- Floor of a drone's removable battery; one per aircraft, 300 a year.
- Datum: centre of the pack's underside, z up.
- The case above is 80 x 124 mm outside with 1 mm walls. M2 countersunk screws enter from below at (±36, ±58) into inserts in the case's 6 mm bosses, which end 2.4 mm up. At x = ±26 the case's +y wall folds inward round the tray's ribs, 6 mm wide and 3.2 mm deep from its outer face.
- Six lower cells, 18.4 mm across and 65 mm long, lie along x at z = 10.4, 18.6 mm apart, the first at y = -51.3. Six more lie on top. Each weighs 47 g.
- A contact socket, 24 x 7 mm, stands at (0, 56), 1 mm up. Blades enter it from below within x ±8.4, y 54 to 58.
- The tray has two upright ribs at x = ±26, 3 mm wide, which reach 1.7 mm into the pack's outline at its +y end.
- Load: 55 N from the cells in a 10 g landing.
- Dropped in and lifted out daily, sometimes wet.

Cradles, a socket pocket and screw bosses in one thin floor suit sintered PA12. It also insulates, and needs no mould.

The floor is 1 mm. A 1.5 mm rim, rising to 6 mm above the underside, stiffens it and centres the case with 0.25 mm of play a side. Two 3 mm ribs at x = ±20 are hollowed to the cells' 18.4 mm, so the lower row is bonded into cradles 0.2 mm above the floor.

The screws' countersinks are 1.3 mm deep, more than the floor's thickness, so each sits in a boss 2.4 mm high. Centred heads lie 0.35 mm below the surface. The 2.6 mm holes allow for the spread of two sintered parts, but their 0.3 mm of play can lift a head as far up its 90° countersink. The countersinks are therefore 5.2 mm across, which keeps such a head 0.05 mm below the surface; at 5 mm it would stand 0.05 mm proud and could scratch the tray.

Grooves 4 mm wide and 2.2 mm deep clear the tray's ribs at one end only, so a reversed pack won't go in. The socket is bonded into a walled pocket over a 19 x 4.8 mm blade slot, because the blades push it upward.

The model, in build123d:

```python
"""Battery base."""

import math
from build123d import *

M2_SINK = 4.5
PRINT_PLAY = 0.5
WALL = 1
PACK = (80, 124)
TRAY_KEY_XS, TRAY_KEY = (-26, 26), (3, 1.7)  # ribs that let the pack in one way only
CELL_D, CELL_LENGTH, CELL_PITCH = 18.4, 65, 18.6  # 18650 cells
CELL_YS, CELL_ZS = [-51.3 + CELL_PITCH * i for i in range(6)], (10.4, 29.7)
COMB_X = 20
PACK_BOSS, PACK_HOLES = 2.4, [(x, y) for y in (-58, 58) for x in (-36, 36)]
PACK_CLEAR, PACK_RECESS = 2.6, 0.35  # ISO 273 coarse for M2, between two sintered pieces; a head at the full 0.3 mm off centre still lies below the surface
CONTACT_Y = 56


def outline(corners, plane=Plane.XY):
    """A sketch through corners (u, v) or (u, v, radius)."""
    points, turns = [Vector(c[:2]) for c in corners], []
    for before, point, after, corner in zip(points[-1:] + points, points, points[1:] + points[:1], corners):
        back, on = (before - point).normalized(), (after - point).normalized()
        half, radius = math.radians(back.get_angle(on)) / 2, corner[2] if len(corner) == 3 else 0
        reach, rise = radius / math.tan(half), radius / math.sin(half) - radius
        turns.append([point + back * reach, point + (back + on).normalized() * rise, point + on * reach] if radius else [point])
    with BuildSketch(plane) as sketch:
        with BuildLine():
            for turn, following in zip(turns, turns[1:] + turns[:1]):
                if len(turn) == 3:
                    ThreePointArc(*turn)
                Line(turn[-1], following[0])
        make_face()
    return sketch.sketch


def rod(d, start, end, mode=Mode.ADD):
    way = Vector(end) - Vector(start)
    with Locations(Plane(start, z_dir=way)):
        Cylinder(d / 2, way.length, align=(Align.CENTER, Align.CENTER, Align.MIN), mode=mode)


def hole(d, start, end):
    rod(d, start, end, Mode.SUBTRACT)


def posts(d, places, z0, z1, mode=Mode.ADD):
    with Locations(*[(x, y, (z0 + z1) / 2) for x, y in places]):
        Cylinder(d / 2, abs(z1 - z0), mode=mode)


def holes(d, places, z0, z1):
    posts(d, places, z0, z1, Mode.SUBTRACT)


def block(xs, ys, zs, mode=Mode.ADD, radius=0):
    """A box between pairs of coordinates; a single number is a width about zero."""
    (x0, x1), (y0, y1), (z0, z1) = (sorted(s) if isinstance(s, tuple) else (-s / 2, s / 2) for s in (xs, ys, zs))
    corners = [(x, y, radius) if radius else (x, y) for x, y in ((x0, y0), (x1, y0), (x1, y1), (x0, y1))]
    extrude(outline(corners, Plane.XY.offset(z0)), z1 - z0, dir=(0, 0, 1), mode=mode)


def pocket(xs, ys, zs, radius=0):
    block(xs, ys, zs, Mode.SUBTRACT, radius)


def key_grooves(grow, zs):
    """Room for the tray's ribs in the pack's rear wall, grown all round."""
    half, depth = TRAY_KEY[0] / 2 + PRINT_PLAY + grow, TRAY_KEY[1] + PRINT_PLAY + grow
    for x in TRAY_KEY_XS:
        pocket((x - half, x + half), (PACK[1] / 2 - depth, PACK[1]), zs)


width, length = (size - 2 * WALL - PRINT_PLAY for size in PACK)
with BuildPart() as base:
    block(width, length, (0, 6), radius=3)  # a rim that stiffens the floor and centres the case
    pocket(width - 3, length - 3, (0, 6), 8)
    posts(5.3, PACK_HOLES, 0, PACK_BOSS)
    holes(7.5, PACK_HOLES, PACK_BOSS, 6)
    for x in (-COMB_X, COMB_X):
        block((x - 1.5, x + 1.5), length, (0, 6))
    for y in CELL_YS:
        hole(CELL_D, (-CELL_LENGTH / 2, y, CELL_ZS[0]), (CELL_LENGTH / 2, y, CELL_ZS[0]))
    block(*PACK, (0, WALL), radius=4)
    key_grooves(0, (0, WALL))
    key_grooves(WALL + PRINT_PLAY / 2, (WALL, 6))
    block(27, (CONTACT_Y - 4.75, CONTACT_Y + 4.75), (0, 7))
    pocket(24 + PRINT_PLAY, (CONTACT_Y - 3.75, CONTACT_Y + 3.75), (WALL, 7))
    pocket(19, (CONTACT_Y - 2.4, CONTACT_Y + 2.4), (0, 7))
    with Locations(*[Plane((x, y, 0), z_dir=(0, 0, -1)) for x, y in PACK_HOLES]):
        CounterSinkHole(PACK_CLEAR / 2, M2_SINK / 2 + PACK_RECESS, 3, 90)

result = base.part
```
